The neck of a robot's welding torch carries 350 A, the shielding gas and a wire liner 4 mm thick from the torch body to the nozzle end. Start at the top of the neck, on the torch's axis. There it sits 20 mm deep in a brass socket with a 15.06 mm bore, and is soldered. Its lower end lies 163 mm further down and 50 mm to the side, pointing 48° away from the axis. A brass spigot, 8.94 mm thick and 12 long, is soldered into that end, and an insulator covers its last 14 mm. An insulating hose of 15 mm bore slides over the rest.

In a bump the wire tip takes up to 65 N sideways, 183 mm below the socket's mouth. Heat and spatter all round. 400 a year.

Current, gas and wire can share one piece if it is a tube that conducts well, so the neck is copper, 15 mm outside with a 9 mm bore. Its section is 113 mm², which makes 350 A only 3.1 A/mm². Round the 4 mm liner 51 mm² stays open for the gas. Both diameters fit the socket and spigot with a narrow gap for solder.

One bend of 48° brings the end to its place. A radius of 80 mm, over five times the tube's diameter, lets the wire run through easily and bends without a kink. It leaves 82 mm straight at the top and 32 at the end, enough for socket, spigot and insulator to sit on straight tube.

The bump makes 65 × 0.183 = 12 N m at the socket. With 288 mm³ of section modulus that is 41 MPa. Soldering softens copper there, so little is in hand; a 2 mm wall would raise the stress to 51 MPa.

The model, in FreeCAD:

```python
"""Torch neck. Its top lies on the torch's axis at x = -56, z = -448; from there it runs down, along -z, and bends toward +x."""

import FreeCAD as App
import Part
from FreeCAD import Vector

TWIST_X = -56
NECK_D = 15
NECK_WALL = 3
NECK_TOP = -448
NECK_KNEE = -530
NECK_R = 80
NECK_ANGLE = 48
NECK_LEG = 32


def along_neck(top, d):
    """A rod that follows the neck from a height to its end."""
    start, knee = Vector(TWIST_X, 0, top), Vector(TWIST_X, 0, NECK_KNEE)
    centre, axis = Vector(TWIST_X + NECK_R, 0, NECK_KNEE), Vector(0, -1, 0)
    disc = Part.Face(Part.Wire(Part.makeCircle(d / 2, knee, Vector(0, 0, -1))))
    straight = disc.translated(start - knee).extrude(knee - start)
    bend = disc.revolve(centre, axis, NECK_ANGLE)
    leg = disc.extrude(Vector(0, 0, -NECK_LEG)).rotated(centre, axis, NECK_ANGLE)
    return straight.multiFuse([bend, leg]).removeSplitter()


def make_torch_neck():
    return along_neck(NECK_TOP, NECK_D).cut(along_neck(NECK_TOP, NECK_D - 2 * NECK_WALL))


result = make_torch_neck()
Part.show(result)
```
